- Ends a back strut of a worn arm support suit and anchors the hip belt there.
- Datum: the middle of the strut's tenon, where it begins at the shoulder; x is forward.
- Strut: a tenon 20 mm (along x) × 10 mm, 67 mm long, enters from above. It has 4.4 mm cross-holes at x = ±5, 9 and 61 mm below the datum.
- Waist plate: 3 mm thick, its rear face at x = 23.5. It has 4.6 mm holes on the centre-line, 21 and 63 mm below. The belt passes through its window, 18 mm wide × 27 mm high, centred 3.5 mm outward of the centre-line and 42 mm below.
- Belt: 25 × 1.5 mm webbing, looped round a loose upright bar of 6 × 34 mm at x = 20.5, centred 42 mm below. It leaves 45° outward from straight ahead. The waist plate keeps the bar in.
- The belt pulls forward with 82 N, which is 3.4 N m at the datum.
- Rain and sweat.
- 20 a year, half for each side of the body.

The block needs a deep socket, a seat for the bar and a curved way for the belt, all close together. Printed PA12 makes these in one piece without tooling, and it does not rust.

The body is 37 × 70 × 20 mm. The socket runs right through, with 0.4 mm of play on the tenon and side walls of 4.8 mm. Four cross-holes match the tenon's.

The front wall is 13.3 mm thick. It has 3.3 mm pilot holes, so a 16 mm tapping screw through the waist plate gets its full 13 mm of grip.

The bar's seat is open to the front, so a belt with a ready-sewn loop drops in before the plate closes it. The way round the bar is 25.8 mm high, which keeps the webbing on the bar's middle and leaves the bar's ends supported. It opens at 45° to both sides, so one block serves left and right. The outer edges are rounded to 1.5 mm.

The model, in FreeCAD:

```python
"""Foot block. x is forward, y up and z across, from the wearer's shoulder axis; the brief's datum lies at x = -119.5, y = -413, z = 0."""

from math import cos, radians, sin
import FreeCAD as App
import Part
from FreeCAD import Vector

STRUT_BACK = -132
EDGE_R = 1.5
FOOT_TOP = -413
FOOT_H = 70
FOOT_T = 20
FOOT_FRONT = -96
TENON_X = -119.5
TENON_W = 20
TENON_T = 10
TENON_PLAY = 0.4
FOOT_HOLES = [(TENON_X + x, FOOT_TOP - z) for x in (-5, 5) for z in (9, FOOT_H - 9)]
WAIST_Z = -455
WAIST_SCREWS = (WAIST_Z + 21, WAIST_Z - 21)
BELT_BAR_D = 6
BELT_EXIT = 45
BELT_BAR_X, BELT_BAR_L, BELT_BAR_PLAY = FOOT_FRONT - BELT_BAR_D / 2, 34, 0.4  # it lies loose in the belt's loop, shut in by the waist plate
PILOT = 3.3  # for tapping screws 4.2
WEB = 1.5
WEB_W = 25
BELT_WAY = WEB_W + 0.8


def slot(length, d, angle, width):
    """A slot that runs from the belt bar's axis at an angle to the front; length is between the centres of its ends, width along y."""
    along = Vector(cos(radians(angle)), 0, sin(radians(angle)))
    across = Vector(along.z, 0, -along.x) * (d / 2)
    a = Vector(BELT_BAR_X, WAIST_Z - width / 2, 0)
    b = a + along * length
    edges = [
        Part.LineSegment(a - across, b - across).toShape(),
        Part.Arc(b - across, b + along * (d / 2), b + across).toShape(),
        Part.LineSegment(b + across, a + across).toShape(),
        Part.Arc(a + across, a - along * (d / 2), a - across).toShape(),
    ]
    return Part.Face(Part.Wire(edges)).extrude(Vector(0, width, 0))


back, low = STRUT_BACK - 1, FOOT_TOP - FOOT_H
foot = Part.makeBox(FOOT_FRONT - back, FOOT_H, FOOT_T, Vector(back, low, -FOOT_T / 2))
for x, y, r in [(back, low, 4), (FOOT_FRONT, low, 2), (FOOT_FRONT, FOOT_TOP, 2), (back, FOOT_TOP, 2)]:
    corner = Vector(x, y, 0)
    foot = foot.makeFillet(r, [e for e in foot.Edges if e.CenterOfMass.distanceToPoint(corner) < 1e-4])
foot = foot.makeFillet(EDGE_R, [e for e in foot.Edges if abs(abs(e.CenterOfMass.z) - FOOT_T / 2) < 1e-4])

tenon_w, tenon_t = TENON_W + TENON_PLAY, TENON_T + TENON_PLAY
foot = foot.cut(Part.makeBox(tenon_w, FOOT_H, tenon_t, Vector(TENON_X - tenon_w / 2, low, -tenon_t / 2)))
for x, y in FOOT_HOLES:
    foot = foot.cut(Part.makeCylinder(2.2, FOOT_T, Vector(x, y, -FOOT_T / 2)))
for y in WAIST_SCREWS:
    foot = foot.cut(Part.makeCylinder(PILOT / 2, FOOT_FRONT - TENON_X, Vector(FOOT_FRONT, y, 0), Vector(-1, 0, 0)))

# the belt's way round its bar, open to either side
ways = [slot(FOOT_T, BELT_BAR_D + 2 * WEB + 1, side * BELT_EXIT, BELT_WAY) for side in (-1, 1)]
foot = foot.cut(ways[0].fuse(ways[1]).removeSplitter())

# the bar's seat, open to the front
foot = foot.cut(slot(BELT_BAR_D, BELT_BAR_D + BELT_BAR_PLAY, 0, BELT_BAR_L + BELT_BAR_PLAY))

result = foot.removeSplitter()
Part.show(result)
```
